- Lets a quick-release clamp grip a sliding saddle post at the top of an aluminium guide.
- Datum: the guide's top face, upward positive.
- Guide: a 25 mm bore, 22 mm deep, above a 22.5 mm bore for the post.
- Post: 22 mm steel tube; it slides for height and must then hold.
- Clamp: bought, for a 25 mm tube, 13 mm high. It sits above a body cover whose top is at +9 mm and whose hole is 25.6 mm.
- The saddle's 1,000 N is shared by two posts; bumps multiply it by 2.5. With the saddle raised, each post then also presses sideways with about 2 kN at the clamp, 23 mm up.
- Rain; frequent opening and closing.
- 40 a year, two per scooter.

The clamp has to squeeze a thin tube, which the solid guide cannot offer. A separate steel sleeve does this and takes the repeated flexing better than a thin aluminium lip would.

It is 45 mm long: 22 mm sits in the guide and 23 mm stands out, enough to pass the cover and carry the clamp. The outside is 25.04 mm for a press fit, with a reduced lead at the foot. The bore is 22.3 mm, so the post slides freely when the clamp is open. This leaves a 1.37 mm wall. The 2 kN side push bends it with 46 N m at the guide's face, about 80 MPa.

A slit 2.5 mm wide runs 16 mm down from the top and ends 7 mm above the guide. Closing from 22.3 to 22 mm takes 0.94 mm from the circumference, so the slit never shuts before the post is gripped. The sleeve is turned, slit on the mill, zinc plated and black passivated.

The model, in CadQuery:

```python
"""Post sleeve. Its foot lies on z = 0, so the guide's top face is at z = 22.
SLEEVE_Z gives the heights of its two ends above the floor, with the scooter folded; only their difference is used."""

import cadquery as cq

SLEEVE_D, SLEEVE_Z, SLEEVE_SLIT, POST_BORE = 25, (467, 512), 16, 22.3

SLIT_W = 2.5


def slit(top, length):
    """A clamping slit down the +x wall of a tube."""
    return (
        cq.Workplane("YZ")
        .center(0, top + (5 - length) / 2)
        .slot2D(length + 5, SLIT_W, 90)
        .extrude(30)
    )


SLEEVE_LENGTH = SLEEVE_Z[1] - SLEEVE_Z[0]
SLEEVE_PROFILE = [(POST_BORE / 2, 0), (SLEEVE_D / 2 - 0.4, 0), (SLEEVE_D / 2 + 0.02, 0.8), (SLEEVE_D / 2 + 0.02, SLEEVE_LENGTH), (POST_BORE / 2, SLEEVE_LENGTH)]

sleeve = (
    cq.Workplane("XZ")
    .polyline(SLEEVE_PROFILE)
    .close()
    .revolve(360, (0, 0, 0), (0, 1, 0))
    .cut(slit(SLEEVE_LENGTH, SLEEVE_SLIT))
)

result = sleeve
```
